Your part centres a rocking lever on its shaft and keeps it midway between two bearings, in the wing-sweep linkage of a drone. One sits on each side of the lever.

Measure from the lever's outer face, along the shaft:
- The shaft is 6 mm in diameter, passes through and is glued in.
- The bearing begins at 9.4 mm. Its inner ring is 7.3 mm outside; its outer ring begins at 8.1 mm and stands still, so it must not be touched.
- The lever plate has two 2.2 mm holes, 9.5 mm either side of the shaft, for M2 screws with nuts on your side.

The lever rocks through about 82 degrees. Each side passes up to 32 N from lever to shaft. Twenty a year, and low mass counts.

A thin flange with a tall stepped boss would waste most of a machined blank. At twenty a year I print it in PA12, which is light and tough enough: 32 N on a 6 mm shaft over 9.3 mm is 0.6 MPa.

The flange is a 2.5 mm thick cross with a hole in each of its four arms, 9.5 mm from the centre. Any opposite pair fits the lever, so the hub can't be put on at a wrong quarter turn. The M2 nuts clear the boss by more than 2 mm.

The boss is 9.5 mm across and 9.3 mm high, which leaves 0.1 mm to the bearing. Its last millimetre steps down to 7.8 mm, so it can meet the inner ring but not the outer. The bore is 6.1 mm, to leave room for glue. Printed PA12 can be 0.2 mm out, which is twice the gap to the bearing and enough to close the bore on the shaft. So after printing, any boss that is oversize is rubbed down to 9.3 mm high and 7.8 mm across its step, and the bore is cleared with a 6.1 mm drill.

The part in build123d (millimetres):

```python
"""Lever hub. A cross that is bolted to a lever plate; its boss sets the lever between the bearings."""

import math
from build123d import *

CARBON = 2
SIDE_Y = 23.5
LEVER_BEARING = (6, 10, 3)  # MF106
WING_ROD_Y = 7
HUB_SCREW_R = 9.5
HUB_ARM = 15
BALL_W = 9
LEVER_Y = WING_ROD_Y + BALL_W / 2  # inner faces of the lever plates
BASED = (Align.CENTER, Align.CENTER, Align.MIN)


def taper(r0, r1, length):
    """Two circles on the y axis and the straight flanks between them."""
    sin = (r0 - r1) / length
    cos = math.sqrt(1 - sin * sin)
    with BuildSketch(mode=Mode.PRIVATE) as sketch:
        with BuildLine():
            ThreePointArc((-r0 * cos, r0 * sin), (0, -r0), (r0 * cos, r0 * sin))
            Line((r0 * cos, r0 * sin), (r1 * cos, length + r1 * sin))
            ThreePointArc((r1 * cos, length + r1 * sin), (0, length + r1), (-r1 * cos, length + r1 * sin))
            Line((-r1 * cos, length + r1 * sin), (-r0 * cos, r0 * sin))
        make_face()
    return sketch.face()


HUB_THICK, FLANGE = 2.5, (11.2, 0.6)

reach = SIDE_Y - FLANGE[1] - LEVER_Y - CARBON - 0.1
with BuildPart() as hub:
    with BuildSketch():
        for angle in range(0, 360, 90):
            add(taper(5, 2.8, HUB_ARM - 2), rotation=angle)
        with PolarLocations(HUB_SCREW_R, 4):
            Circle(1.15, mode=Mode.SUBTRACT)
    extrude(amount=HUB_THICK)
    Cylinder(4.75, reach - 1, align=BASED)
    Cylinder(3.9, reach, align=BASED)
    Cylinder(LEVER_BEARING[0] / 2 + 0.05, reach, align=BASED, mode=Mode.SUBTRACT)

result = hub.part
```
